This part ends the swing of a small robot's shoulder in both directions if the control fails.

Datum: the shoulder axis and the top face of the base plate, which is 14 mm mild steel and may be milled and drilled.
- The arm carries a urethane bumper with two round noses of 14 mm radius. Their centres lie 61 mm out along the arm and 7 mm to either side of its centre line. The bumper fills the heights from 4 to 22 mm above the plate.
- First contact must come at 127° from straight ahead, both ways.
- The arm's underside passes 22 mm above the plate.
- On the rear centre line, a reducer recess ends 45.5 mm from the axis and a cable gland begins at 64.5 mm.
- Peak blow: 20 kN, estimated.
- The plate can be reached from below before it is fitted.
- Dry indoor use; 300 a year.

One bar behind the reducer can stop both directions, one at each end. I centre it 55 mm behind the axis and make it 14 mm wide, so it fills 48 to 62 mm of the free strip. With round ends of 7 mm radius, contact at 127° sets the length at 69.6 mm.

It is 23 mm high. 5 mm stand in a pocket of the plate and 18 mm above it, which leaves 4 mm under the arm. The pocket takes the sideways push, and two M8 screws from below hold the bar down against tilting. About 16 kN of the blow runs along the bar. Over 14 × 4.5 mm of pocket end, less the bottom chamfer, that is 250 MPa, about the yield of mild steel. The pocket must be inspected after a full-speed crash.

The bar is milled from flat C45, which is harder than the plate, and zinc plated against rust.

CAD program (CadQuery, mm):

```python
"""Stop bar. It stands in a pocket of the base plate, which takes the blow; two screws from below hold it down.

The origin is the middle of the bar's underside, 5 mm below the plate's top face and 55 mm behind the shoulder axis; z points up.
BUMPER_NOSE and BAR_Y are measured from the shoulder axis, with y to the rear.
"""

import math
import cadquery as cq

SHOULDER_RANGE = 125
OVERTRAVEL = 2
LEAD_IN = 0.5
PITCH = {3: 0.5, 4: 0.7, 5: 0.8, 8: 1.25}
THREAD_DEPTH = {3: 7, 4: 8.5, 5: 10, 8: 13}
SHOULDER_BUMPER = dict(x=61, d=28, across=42, h=18, pin=16)
BAR_Y, BAR_W, BAR_H = 55, 14, 18
BAR_SINK = 5
BAR_SCREWS = [(-20, 0), (20, 0)]


def rotated(x, y, angle):
    """The point turned about the origin by this many degrees."""
    a = math.radians(angle)
    return cq.Vector(x * math.cos(a) - y * math.sin(a), x * math.sin(a) + y * math.cos(a))


BUMPER_NOSE = rotated(SHOULDER_BUMPER["x"], (SHOULDER_BUMPER["across"] - SHOULDER_BUMPER["d"]) / 2, SHOULDER_RANGE + OVERTRAVEL - 90)
BAR_L = round(BAR_W + 2 * (BUMPER_NOSE.x - math.sqrt(((SHOULDER_BUMPER["d"] + BAR_W) / 2) ** 2 - (BAR_Y - BUMPER_NOSE.y) ** 2)), 1)


def tapped_holes(body, points, size):
    """Blind threads from the underside, drilled two pitches deeper than they are tapped."""
    depth = THREAD_DEPTH[size]
    thread = cq.Workplane("XY").pushPoints(points).circle(size / 2).extrude(depth)
    drill = cq.Workplane("XY").pushPoints(points).circle((size - PITCH[size]) / 2).extrude(depth + 2 * PITCH[size])
    return body.cut(thread).cut(drill)


bar = (
    cq.Workplane("XY")
    .slot2D(BAR_L, BAR_W)
    .extrude(BAR_SINK + BAR_H)
    .faces("<Z")
    .edges()
    .chamfer(LEAD_IN)
)
bar = tapped_holes(bar, BAR_SCREWS, 8)

result = bar
```
